A shoe's sole rests on pads over the hub of a metal pedal, one on each face. Design the pad for the crank-side hub. x runs from the hub's latch end; z is height above the spindle axis.

- Hub: 21.2 mm long; its top is a 15 mm radius crown reaching z = 8, in a bed 18 mm wide.
- Along each edge runs a 2.8 mm round groove, centred 8.8 mm from the middle at z = 4.8, with a throat about half as wide.
- The hub's shoulders have pockets 3 mm long at x = 0, from 6 to 8.8 mm off the middle, floor at z = 4.8.
- The pad goes on from x = 0. A 17 mm flange round the axis then covers that end.
- It must not lift or slide.
- Top no higher than z = 11.
- 750 N from the sole; wet grip needed.
- Mud and sun. 40,000 a year, two to a pedal.

Screws or glue are not needed, because the hub's grooves can hold the pad. Each edge carries a 2.8 mm bead that slides along its groove and cannot pull up through the narrower throat. The beads stop 2 mm short of both ends and taper at the nose for an easy start. Two tabs slide into the shoulder pockets and stop the pad going further; the flange then shuts them in.

TPU, injection moulded, is tough and grips a wet sole. At 750 N over roughly 21 x 17 mm the pressure is only about 2 MPa.

The top is a shallow 45 mm crown at z = 8.8, so just 0.8 mm covers the hub's peak and the foot stays low. Chequered ribs 0.3 mm high add grip. The sides lean 3° for the mould, and the top edges are rounded 0.4 mm.

CAD program (FreeCAD, mm):

```python
"""Inboard pad."""

from math import cos, radians, sin, sqrt, tan

import FreeCAD as App
import Part
from FreeCAD import Vector

LEAD_IN = 0.3
HUB_Z = 8
HUB_CROWN_R, HUB_EDGE_R = 15, 0.4
KEYHOLE_Y, KEYHOLE_Z, KEYHOLE_D = 8.8, 4.8, 2.8
HUB_X = 17
INBOARD_X = 38.2
PAD_W, PAD_Z, PAD_CROWN_R, PAD_DRAFT, PAD_EDGE_R = 17.2, 8.8, 45, 3, 0.4  # the sides lean by the mould's draft
BEAD_SETBACK, BEAD_LEAD = 2, 1  # a bead on each leg fills its keyhole, whose throat is only half as wide
TAB_L, TAB_Y, TAB_R = 3, 6, 1  # two tabs sit in the hub's shoulders, shut in by the flange round the axis
TREAD_PITCH, TREAD_ROW, TREAD_L, TREAD_W, TREAD_STEP, TREAD_H = 4.1, 2.9, 2.7, 0.55, 1.05, 0.3

X_AXIS, Z_AXIS = Vector(1, 0, 0), Vector(0, 0, 1)
SEAM_TURN = 30  # turns the seams of keyhole and bead from the top into the throat


def bore(d, length, y=0, z=0, turn=180):
    """A cylinder along X, its seam turned from the top."""
    base = Vector(0, y, z)
    return Part.makeCylinder(d / 2, length, base, X_AXIS).rotated(base, X_AXIS, turn)


def tab_pockets():
    """Cut into the shoulders of one face of a hub, and open toward the latch."""
    pockets = []
    width = KEYHOLE_Y - TAB_Y
    for s in (1, -1):
        y = s * (TAB_Y + KEYHOLE_Y) / 2
        box = Part.makeBox(2 * TAB_L, width, HUB_Z, Vector(-TAB_L, y - width / 2, KEYHOLE_Z))
        pockets.append(box.makeFillet(TAB_R, [e for e in box.Edges if e.BoundBox.ZLength > HUB_Z / 2]))
    return pockets


def slot(x, y, length, width, angle):
    r = width / 2
    a = length / 2 - r
    outline = [
        Part.LineSegment(Vector(-a, -r, 0), Vector(a, -r, 0)),
        Part.Arc(Vector(a, -r, 0), Vector(a + r, 0, 0), Vector(a, r, 0)),
        Part.LineSegment(Vector(a, r, 0), Vector(-a, r, 0)),
        Part.Arc(Vector(-a, r, 0), Vector(-a - r, 0, 0), Vector(-a, -r, 0)),
    ]
    face = Part.Face(Part.Wire([c.toShape() for c in outline]))
    return face.rotated(Vector(0, 0, 0), Z_AXIS, angle).translated(Vector(x, y, 0))


def tread(length, columns):
    """Chequer-plate ribs in threes; the rows between end in a short rib and a dot."""
    faces = []
    for row in range(-2, 3):
        odd = row % 2
        angle = -45 if odd else 45
        n = columns - odd
        for i in range(n):
            x = (i - (n - 1) / 2) * TREAD_PITCH
            for k in (-1, 0, 1):
                step = k * TREAD_STEP
                rib_x = x - step * sin(radians(angle))
                rib_y = row * TREAD_ROW + step * cos(radians(angle))
                faces.append(slot(rib_x, rib_y, TREAD_L, TREAD_W, angle))
        if odd:
            for s in (1, -1):
                x = s * (columns * TREAD_PITCH / 2 - 0.9)
                faces.append(slot(x, row * TREAD_ROW - s * 0.6, TREAD_L / 2, TREAD_W, -45))
                dot = Part.Circle(Vector(x, row * TREAD_ROW + s * 0.8, 0), Z_AXIS, TREAD_W / 2)
                faces.append(Part.Face(Part.Wire([dot.toShape()])))
    base = Vector(length / 2, 0, PAD_Z - 1)
    return Part.makeCompound([f.translated(base).extrude(Vector(0, 0, 2)) for f in faces])


length = INBOARD_X - HUB_X
columns = 5

r, nose = KEYHOLE_D / 2, length - BEAD_SETBACK
bead = Part.makeCylinder(r, nose - BEAD_LEAD - BEAD_SETBACK, Vector(BEAD_SETBACK, 0, 0), X_AXIS).fuse(
    Part.makeCone(r, r - LEAD_IN, BEAD_LEAD, Vector(nose - BEAD_LEAD, 0, 0), X_AXIS)
)

# The crowned hub under the pad, with its keyholes and tab pockets
shoulder_z = HUB_Z - HUB_CROWN_R + sqrt(HUB_CROWN_R**2 - KEYHOLE_Y**2)
left, right = Vector(0, -KEYHOLE_Y, shoulder_z), Vector(0, KEYHOLE_Y, shoulder_z)
outline = [
    Part.LineSegment(Vector(0, -KEYHOLE_Y, 0), left),
    Part.Arc(left, Vector(0, 0, HUB_Z), right),
    Part.LineSegment(right, Vector(0, KEYHOLE_Y, 0)),
    Part.LineSegment(Vector(0, KEYHOLE_Y, 0), Vector(0, -KEYHOLE_Y, 0)),
]
hub = Part.Face(Part.Wire([c.toShape() for c in outline])).extrude(Vector(length, 0, 0))
for s in (1, -1):
    hub = hub.cut(bore(KEYHOLE_D, length, s * KEYHOLE_Y, KEYHOLE_Z, s * SEAM_TURN))
long_edges = [e for e in hub.Edges if e.BoundBox.XLength > length / 2]
top_z = max(e.CenterOfMass.z for e in long_edges)
hub = hub.makeFillet(HUB_EDGE_R, [e for e in long_edges if e.CenterOfMass.z > top_z - 0.001])
for pocket in tab_pockets():
    hub = hub.cut(pocket)

foot = Part.makeBox(length, PAD_W, 1, Vector(0, -PAD_W / 2, KEYHOLE_Z - 1))
lean = PAD_Z * tan(radians(PAD_DRAFT))
# A wedge narrows along its own Y, so it is stood up
part = Part.makeWedge(
    0, 0, -PAD_W / 2, -PAD_W / 2 + lean, lean,
    length, PAD_Z, PAD_W / 2, PAD_W / 2 - lean, length - lean,
)
part.Placement = App.Placement(Vector(0, 0, KEYHOLE_Z), App.Rotation(X_AXIS, 90))
part = part.fuse(foot).common(bore(2 * PAD_CROWN_R, length, z=PAD_Z - PAD_CROWN_R))
crown = max(part.Faces, key=lambda f: f.CenterOfMass.z)
part = part.makeFillet(PAD_EDGE_R, crown.Edges)

ribs = tread(length, columns).common(bore(2 * (PAD_CROWN_R + TREAD_H), length, z=PAD_Z - PAD_CROWN_R))
part = part.multiFuse(ribs.Solids).cut(hub)
for s in (1, -1):
    turned = bead.rotated(Vector(0, 0, 0), X_AXIS, s * SEAM_TURN)
    part = part.fuse(turned.translated(Vector(0, s * KEYHOLE_Y, KEYHOLE_Z)))

result = part.removeSplitter()
Part.show(result)
```
